The foot of a wearable seat's leg: it lands behind the wearer's heel on grass, boards or stone.

Datum: centre of the leg's end face, 34 mm wide × 24 mm deep; x forward, z up the leg.
- From that face a spigot stands down: 27 × 15 mm with 4 mm corners, 6.5 mm long, 2° taper.
- A 7.5 mm boss in its middle ends at z −10. There an 11 mm washer and a 3.5 mm screw, 3.7 mm high together, hold the foot.
- Loaded, the leg's top leans 18 to 23° forward.
- Load: 893 N.
- A link, 24 mm wide, swings down in front. Its pivot is at x 12, z 28. At its lowest it points 27° forward of straight down, with its rear face 14.5 mm behind the pivot's line.
- The screw must not touch the ground, even when the foot is part worn.
- Owners change it with a screwdriver. 40,000 a year.

Grip and a soft landing call for rubber, and natural rubber wears well; it is compression moulded in one piece.

The leg lands leaning, so a square sole would strike on its front edge. I raise the sole's front by 10° and round the edges generously for the rest of the lean. The body swells from the leg's size to about 38 × 28 mm, and two grooves run across the sole.

The socket copies the spigot, which takes the sideways push. Below it a 3.5 mm web lies between spigot and washer. The boss ends level with that web, so the screw tightens on the boss and doesn't crush the rubber. The washer's recess is 11.6 mm wide, and the screw's head ends about 6.4 mm above the sole. Wear can't have all of that, for the load squashes the foot: 893 N on some 900 mm² is 1 MPa, and at a modulus of about 5 MPa the 14 to 20 mm of rubber under the leg give by 3 to 4 mm. When the foot stands on its front edge, the screw starts higher, but the rubber gives more too. So 2 to 3 mm are left for wear. With a sole 3 mm thinner, the screw would touch the ground after about 1 mm of wear, and on stone it could slip.

At its lowest the link would cut into the front of the foot by some 2.5 mm. A notch with 0.3 mm of clearance makes room.

The part in CadQuery (millimetres):

```python
"""Ground tip."""

import cadquery as cq

SHANK_LEAN = 10                 # telescope, top forward
LINK_LEAN = 27                  # heel link, lower end forward
LINK_DROP = 10
PLAY = 0.3                      # a side, between mouldings that slide
LINK_PIVOT_X = 12
LINK_PIVOT_Z = 28
SPIGOT_DEPTH = 15
SPIGOT_WIDTH = 27
SPIGOT_LENGTH = 6.5
SCREW_BOSS_D = 7.5
TIP_ROWS = [(0, 0, 25.6, 35.6, 3.5, 0), (-2, 0.1, 27.2, 37.2, 5, 1), (-6, 0.5, 28, 38, 6.5, 4), (-14.5, 1, 28.2, 37.8, 7.5, 8),
            (-18, 1.3, 26.6, 36.2, 7.5, 10), (-20.5, 1.6, 21, 31, 6, 10)]     # so low that the screw stays clear when the foot is squashed and part worn
TIP_WEB = 3.5
TIP_WASHER_D = 11
TREAD_PITCH, TREAD_R = 7.5, 0.8
LINK_LENGTH = 147
LINK_DEPTH = 21
LINK_STEP = 15.5
LINK_X = -4                     # its middle lies behind the pivot
LINK_WIDTH = 24


def window(width, height, radius):
    """A rounded rectangle."""
    return cq.Sketch().rect(width, height).vertices().fillet(radius)


def link_room(swing, spare=0):
    """What the heel link's body takes up in the leg, when it is swung so far from its lean."""
    return (
        cq.Workplane("XY")
        .box(LINK_DEPTH + 2 * spare, LINK_WIDTH + 2 * PLAY, LINK_LENGTH, centered=(True, True, False))
        .translate((LINK_X, 0, -LINK_STEP - LINK_LENGTH))
        .rotate((0, 0, 0), (0, 1, 0), -LINK_LEAN - SHANK_LEAN - swing)
        .translate((LINK_PIVOT_X, 0, LINK_PIVOT_Z))
    )


def tip_place(row):
    return cq.Location((row[1], 0, row[0]), (0, -row[5], 0))


sections = [face.outerWire() for row in TIP_ROWS for face in window(*row[2:5]).moved(tip_place(row))]
tip = cq.Workplane(obj=cq.Solid.makeLoft(sections))

# Socket, screw recess, tread, and a notch for the link at the end of its drop
socket = (
    cq.Workplane("XY")
    .workplane(invert=True)
    .placeSketch(window(SPIGOT_DEPTH, SPIGOT_WIDTH, 4))
    .extrude(SPIGOT_LENGTH, taper=2)
)
recess = (
    cq.Workplane("XY", origin=(0, 0, -SPIGOT_LENGTH - TIP_WEB))
    .circle(TIP_WASHER_D / 2 + PLAY)
    .extrude(-12)
)
screw_hole = cq.Workplane("XY").circle(SCREW_BOSS_D / 2).extrude(-30)
tread = (
    cq.Workplane(cq.Plane(tip_place(TIP_ROWS[-1])))
    .transformed(rotate=(90, 0, 0))
    .workplane(offset=-25)
    .pushPoints([(way * TREAD_PITCH - 1.6, 0) for way in (-1, 1)])
    .circle(TREAD_R)
    .extrude(50)
)

result = tip.cut(link_room(-LINK_DROP, PLAY)).cut(socket).cut(recess).cut(screw_hole).cut(tread)
```
